A tubular furnace heater's fibre wall has open channels, so that the finished heating wire can slide in. This rib follows it endwise, closes a channel and helps to hold the wire, also overhead. The wire is live and reaches 1,380 °C in air.

From the heater's axis and the rib's mid-plane:

- Channel: a flat seat at 170 mm, with a dovetail behind it, 6 mm wide at the seat and 10 mm wide at 176 mm.
- Wire: one 5 mm run 4.6° to either side, at radius 167, waved to 12.8 mm overall. The rib carries half of each run's 60 g.
- Fixed ribs beyond the runs: their edges lie 3 mm from a run's midline between radius 160 and 164, and 6.75 mm from there to 170.
- End bands: faces 415 mm apart.

The bore of 320 mm must stay clear. Plan for 11,400 a year.

The rib has to complete two wire grooves and stay up by itself in a glowing bore. I make it of high-alumina fibre, which stands the wire's heat, sawn from formed strip. Nothing crosses it, so one section runs the whole 415 mm.

It mirrors the fixed ribs. A web about 13 mm wide stands between the grooves, and a lip 4 mm thick reaches 3.75 mm over each. That leaves a 6 mm slot through which the wire radiates. A straight 5 mm wire would drop through it, but the waves carry the wire's centre 3.9 mm off the midline, 0.9 mm past the lip's edge. The load is small: two half runs weigh about 0.6 N.

The tail is 9.7 mm wide behind a 5.7 mm neck, so an overhead rib cannot fall while its refractory cement sets. The faces in the channel are set back 0.1 mm to leave room for that cement.

CAD program (CadQuery, mm):

```python
"""Middle rib."""

import math

import cadquery as cq

LENGTH = 2400
THICK = 2  # the casing's thicker sheet
BORE_R = 160
BAND = RING_T = 35  # a band lies half in the sockets of two liners: a stepped joint that may slide
SOCKET = BAND / 2
TAIL_NECK, TAIL_W, TAIL_H = 6, 10, 6  # dovetail of such a rib
CEMENT = 0.2  # a hole in the fibre is so much wider than what it takes
BOUNDS = (THICK + RING_T, 300, 750, 1200, 1650, 2100, LENGTH - THICK - RING_T)
SLOTS, SLOT_W = (47, 39, 39, 39, 39, 47), 6
ZONES = list(zip(BOUNDS, BOUNDS[1:], SLOTS))
WIRE_R = 167
GROOVE_W, GROOVE_H = 13.5, 6  # a T behind each slot, with lips 4 thick before it and 28.5 of fibre behind


def across(y):
    """The plane across the axis at y. It faces the loading end."""
    return cq.Workplane("XZ", origin=(0, y, 0))


def mirrored(half):
    return [(-x, z) for x, z in reversed(half)] + half


def rib_room(slots):
    """All that lies between the two slots beside the top, and a dovetail behind it."""
    a = math.pi / slots
    corner, middle = (
        (x * math.cos(a) + z * math.sin(a), z * math.cos(a) - x * math.sin(a))
        for x, z in ((-GROOVE_W / 2, WIRE_R + GROOVE_H / 2), (0, WIRE_R))
    )
    return mirrored([(TAIL_W / 2, corner[1] + TAIL_H), (TAIL_NECK / 2, corner[1]), corner, middle]) + [(0, 0)]


zone = 1

front, rear, slots = ZONES[zone]
length = rear - front - BAND
start, pitch = 90 - 180 / slots, 360 / slots  # the two slots beside the top

bore = across(SOCKET).circle(BORE_R).extrude(-length)
grooves = across(SOCKET).polarArray(WIRE_R, start, pitch, 2).rect(GROOVE_H, GROOVE_W).extrude(-length)
mouths = across(SOCKET).polarArray(WIRE_R - GROOVE_H, start, pitch, 2).rect(2 * GROOVE_H, SLOT_W).extrude(-length)

result = (
    across(SOCKET)
    .polyline(rib_room(slots))
    .close()
    .offset2D(-CEMENT / 2, "intersection")
    .extrude(-length)
    .cut(bore)
    .cut(grooves)
    .cut(mouths)
)
```
